- Each motor phase of an inverter module needs one conducting island under its lower switch and diode: 600,000 a year.
- The islands lie on an alumina ceramic under silicone gel. Datum: the ceramic's centre. Phase centre lines are at x = 4.4, 16.4 and 28.4 mm; the ceramic ends at x = 35.
- Chips, centred at y = 5 and conducting through their undersides: a 6 x 6 mm IGBT 2.1 mm to the left of the centre line, and a diode, 3.4 mm in x by 6 mm in y, 3.4 mm to the right. The third phase is mirrored.
- Losses: 28 W and 6 W. Current: 35 A peak.
- Seven 0.4 mm wires land at y = 0.5, running in y; each bond is about 0.9 mm long.
- Other copper lies below y = -1.3, above y = 9.3 and left of x = -2. It may differ by 1200 V, as may neighbouring phases.
- The ceramic's back has 0.3 mm copper foil. Etching is not possible.

A plain rectangle, 11.2 x 9 mm, does this job. Being symmetrical, it also fits the mirrored third phase, so one blanking tool makes all three.

**Width.** The two chips with the 0.8 mm between them span 10.2 mm, which leaves 0.5 mm of copper at either side. That is more than the pad's 0.3 mm thickness, so heat can spread at 45° under the chips' outer edges. At 12 mm pitch, 0.8 mm remains between pads: 1200 / 0.8 = 1.5 kV/mm, in gel.

**Length.** The pad runs from y = -0.5 to 8.5, again 0.8 mm from the copper on both sides. Above the chips it extends 0.5 mm. Below them a 2.5 mm strip stays free for the seven wires, whose bonds end about 1.1 mm short of the chips.

It is blanked from copper foil with 0.3 mm corner radii and bonded directly to the alumina in a furnace. The 0.3 mm thickness equals that of the back foil, so the two layers balance as they cool.

CAD program (OpenSCAD, mm):

```openscad
// Phase pad. x and y are measured from the ceramic's centre, z from the underside
// of the module's 3 mm baseplate, to which the ceramic's back foil is soldered.

$fn = 96;

PLATE_T = 3;
SOLDER_T = 0.4;
FOIL_T = 0.3;
CERAMIC_T = 0.38;
FOIL_Z = PLATE_T + SOLDER_T;
CERAMIC_Z = FOIL_Z + FOIL_T;
TRACK_Z = CERAMIC_Z + CERAMIC_T;
GAP = 0.8;
TRACK_R = 0.3;
LEG_X = 4.4;
LEG_PITCH = 12;
PHASE_PAD = [LEG_PITCH - GAP, 9];
PHASE_Y = 4;

// pads and tracks are blanked and set out by a stencil, not etched after bonding
module pad(length, width, thickness = FOIL_T, radius = TRACK_R) {
    linear_extrude(thickness)
        offset(r = radius)
            square([length - 2 * radius, width - 2 * radius], center = true);
}

translate([LEG_X, PHASE_Y, TRACK_Z])
    pad(PHASE_PAD[0], PHASE_PAD[1]);
```
